A thin mast on the hub of a spraying drone carries a satellite receiver with a compass and, lower down, a radio box. Design its foot. Heights are from the hub plate, with the mast's axis as centre.

- The mast is a plastic tube of 10 mm outside diameter. A 3 mm spring pin, 16 mm long, goes through it 10 mm above its lower end and fixes its direction.
- Two M3 nuts in the plate stand 17 mm to each side of the axis. The pin lies at right angles to the line between them.
- The radio box rests on the foot, with its underside 24 mm above the plate.
- Room on the plate: 50 mm diameter.
- About 0.15 kg, 100 mm up, at 3 g in hard landings: 0.44 N m.
- The compass must not turn or rock. Spray and washing reach everything.
- One a drone, 200 a year.

The shape is round apart from three drilled holes, so it is turned from 6061-T6 bar, drilled in a jig and anodised against the spray.

A 42 mm base, 4 mm thick, gives the 0.44 N m a wide stance and leaves 2.3 mm of metal outside the screw holes. The boss is 18 mm in diameter, which lets the screw heads sit flat on the base beside it. Its top is at 24 mm, so the radio box rests directly on it.

The socket is 10.2 mm wide and 18 mm deep. The 0.2 mm of play lets the mast slide in by hand, and the depth of nearly two diameters limits how far it can rock. A countersink of 11.4 mm guides it in. The socket's floor is 6 mm up, which puts the cross hole at 16 mm. That 3 mm hole grips the spring pin in the boss on both sides, and the pin's 16 mm length stays within the 18 mm boss.

The pin alone doesn't keep the compass from rocking. With a gap of 0.1 mm all round and 10 mm from the pin to the mast's lower end, the mast can lean 0.6° each way about the pin. Spray can also run in through the hollow pin and stand in the blind socket. The mast is therefore bonded into the degreased socket with epoxy, which fills the gap. The pin is driven in while the epoxy is wet, so that it sets the direction. Its ends lie 1 mm inside the boss, and the same epoxy fills these hollows and closes the pin. What wells up round the mast is wiped off level with the boss, so that the radio box still sits flat. From then on, foot and mast are replaced as one.

CAD program (CadQuery, mm):

```python
"""Mast foot."""

import cadquery as cq

M3 = 3
CLEAR = {M3: 3.4}  # ISO 273, medium
PIN_D = 3
FOOT_BOLT_Y = 17
FOOT_D, FOOT_T, FOOT_BOSS, FOOT_H, FOOT_FLOOR, FOOT_PIN_Z = 42, 4, 18, 24, 6, 16
MAST_D = 10
MAST_PLAY = 0.2  # filled with epoxy, which also closes both ends of the pin
MAST_LEAD_IN = 11.4


def make_mast_foot():
    pin = cq.Workplane("YZ", origin=(0, 0, FOOT_PIN_Z)).circle(PIN_D / 2).extrude(FOOT_D / 2, both=True)
    return (
        cq.Workplane("XZ")
        .polyline([(0, 0), (FOOT_D / 2, 0), (FOOT_D / 2, FOOT_T), (FOOT_BOSS / 2 + 2, FOOT_T), (FOOT_BOSS / 2, FOOT_T + 2), (FOOT_BOSS / 2, FOOT_H - 0.5),
                   (FOOT_BOSS / 2 - 0.5, FOOT_H), (0, FOOT_H)])
        .close()
        .revolve(360, (0, 0, 0), (0, 1, 0))
        .faces(">Z")
        .workplane(origin=(0, 0, FOOT_H))
        .cskHole(MAST_D + MAST_PLAY, MAST_LEAD_IN, 118, depth=FOOT_H - FOOT_FLOOR)
        .pushPoints([(0, FOOT_BOLT_Y), (0, -FOOT_BOLT_Y)])
        .hole(CLEAR[M3])
        .cut(pin)
    )


result = make_mast_foot()
```
